A 22 kg rover drives and skid-turns on soil and rubble under houses, on four tyres that must grip in every direction; a tyre may carry 108 N and receive up to 15 Nm from its wheel. The rim clamps each edge of the tyre in a gap 3.2 mm wide on a seat of 48 mm radius, the gaps' outer faces being 52 mm apart on flanges of 50.5 mm radius and up to 6 mm thick, which the sidewalls must clear, and has a barrel of 49.5 mm radius between them; a bought foam insert fills the inside, so there is no air pressure. Measured from the wheel's axis and the tyre's mid-plane, a lock knob on the wheel's arm, worked from outboard past the tyre, begins at 78.5 mm radius, and the arm's face lies 44 mm inboard. The yearly need is 160.

Foam carries the load, so the rubber can be a thin, supple skin: 2.2 mm at the crown. Natural rubber resists tearing on rubble. At 160 a year a compression mould is justified, and it is simpler than an injection tool.

The tyre is 145 mm across and 68 mm wide. Its tread thus ends 6 mm short of the lock knob's radius, so the knob can be reached past it, and 10 mm remain to the arm. Its edges are 4 mm thick, so the 3.2 mm gaps squeeze them by 20 %, and friction there passes the wheel's torque without glue.

The tread repeats 14 times. Separate blocks stand on the crown, up to 3.9 mm high, and others run down the shoulders, where they bite during skid turns and in ruts. The crown blocks taper by 15° a side so that the mould's tread segments pull away. The core inside is wider than the opening; stretching the edge from 48 to 66.8 mm radius, or 39 %, lets it out.

The model, in build123d:

```python
"""Tyre."""

from functools import cache
from math import cos, degrees, radians, sin, tan
from build123d import *
from build123d.topology import SkipClean

TYRE_R = 72.5
TYRE_W = 68
TREAD_PITCHES = 14
BEAD_R = 48
BEAD_Z = (40, 92)
BEAD_T = 4
PX = (1, 0, 0)
CUT, KEEP = Mode.SUBTRACT, Mode.INTERSECT


def polar(r, angle, *z):
    return (r * cos(radians(angle)), r * sin(radians(angle)), *z)


def lengthwise(sketch, x0, x1, mode=Mode.ADD):
    """A cross-section (y, z), extruded from x0 to x1."""
    extrude(Plane.YZ.offset(x0) * sketch, x1 - x0, dir=PX, mode=mode)


def outline(points):
    """A closed figure; a third number rounds that corner."""
    if sum(a[0] * b[1] - b[0] * a[1] for a, b in zip(points, [*points[1:], points[0]])) < 0:
        points = points[::-1]
    with BuildSketch() as figure:
        Polygon(*[p[:2] for p in points], align=None)
        for p in points:
            if len(p) == 3:
                fillet(figure.vertices().sort_by_distance((*p[:2], 0))[0], p[2])
    return figure.sketch


def shrunk(points, by):
    """A figure, given anticlockwise, with every side moved inward."""
    moved = []
    for before, p, after in zip([points[-1], *points], points, [*points[1:], points[0]]):
        u, v = (Vector(before[:2]) - Vector(p[:2])).normalized(), (Vector(after[:2]) - Vector(p[:2])).normalized()
        corner = Vector(p[:2]) + (u + v) * (by / v.cross(u).Z)
        moved.append((corner.X, corner.Y, *(r - by for r in p[2:])))
    return outline(moved)


def turned(profile, mode=Mode.ADD):
    """A half section (r, z), revolved about z."""
    revolve(Plane.XZ * outline(profile), Axis.Z, mode=mode)


BEAD_V = (BEAD_Z[1] - BEAD_Z[0]) / 2
CARCASS = [(BEAD_R, BEAD_V), (51, BEAD_V), (51.5, 30), (53.5, 32), (58.5, 32, 6), (67, 19, 25), (69, 0)]
LINER = [(BEAD_R, BEAD_V - BEAD_T), (51, BEAD_V - BEAD_T), (56.4, 31.2, 2.2), (64.9, 18.3, 22.8), (66.8, 0)]
LUG_TOPS = [(55.5, 32.7), (56.5, TYRE_W / 2), (59.5, TYRE_W / 2), (64.5, 29), (68.3, 22.5), (71.2, 13), (TYRE_R, 4)]
LUG_ROOTS = [(55.5, 30.7), (57.2, 30.2), (62, 24), (65.2, 17.5), (66.7, 10)]
LUG_DRAFT, LUG_WAIST = 15, 68  # of the lugs on the crown
LUGS = [
    ([(-7, 21), (0, 18.5), (6, 23.2), (5.5, 36), (-5, 36), (-5.3, 27.5)], 57),
    ([(11, 23.2), (17, 21.8), (21, 25.5), (20, 36), (11, 36)], 58.5),
    ([(-2, 8.5), (3, 6), (11, 12.3), (16, 13.7), (16.5, 18.3), (9, 19.7), (2, 14.8), (-4, 14.2)], None),
    ([(12, 7.2), (18, 4.8), (23, 8.5), (24, 14), (27, 17), (21, 18.8), (19, 11.3), (13.5, 9.8)], None),
    ([(-7, -1), (-2, -2.8), (3, -2), (6.5, 2.8), (1, 2.8), (-5, 4.7)], None),
]


def tyre_body(half):
    with BuildPart() as part:
        turned(half + [(p[0], -p[1], *p[2:]) for p in half[::-1] if p[1]])
    return part.part


@cache
def tyre_outside():
    """The tyre as if it were solid."""
    with BuildPart() as tread:
        add(tyre_body(LUG_TOPS), rotation=(0, 0, 180))
        add(tyre_body(LUG_ROOTS), rotation=(0, 0, 180), mode=CUT)
    lugs = []
    for figure, start in LUGS:
        middle = sum(u for u, _ in figure) / len(figure)
        plan = [(u - middle, v) for u, v in figure]
        with BuildPart() as lug:
            if start:
                lengthwise(outline(plan), start, TYRE_R + 1)
            else:
                loft([Plane.YZ.offset(r) * shrunk(plan, (r - LUG_WAIST) * tan(radians(LUG_DRAFT))) for r in (TYRE_R - 9.5, TYRE_R + 0.2)], ruled=True)
            add(tread.part, mode=KEEP)
        lugs.append(lug.part.rotate(Axis.Z, degrees(middle / TYRE_R) - 0.5, transform=True))
    pitch = 360 / TREAD_PITCHES
    lugs += [lug.rotate(Axis((0, 0, 0), polar(1, pitch / 4 - 0.5, 0)), 180, transform=True) for lug in lugs]
    with SkipClean(), BuildPart() as part:
        add(tyre_body(CARCASS))
        add([lug.rotate(Axis.Z, pitch * k, transform=True) for k in range(TREAD_PITCHES) for lug in lugs], clean=False)
    return part.part


solid = tyre_outside()
with SkipClean(), BuildPart() as part:
    add(solid, clean=False)
    add(tyre_body(LINER), clean=False, mode=CUT)

result = part.part
```
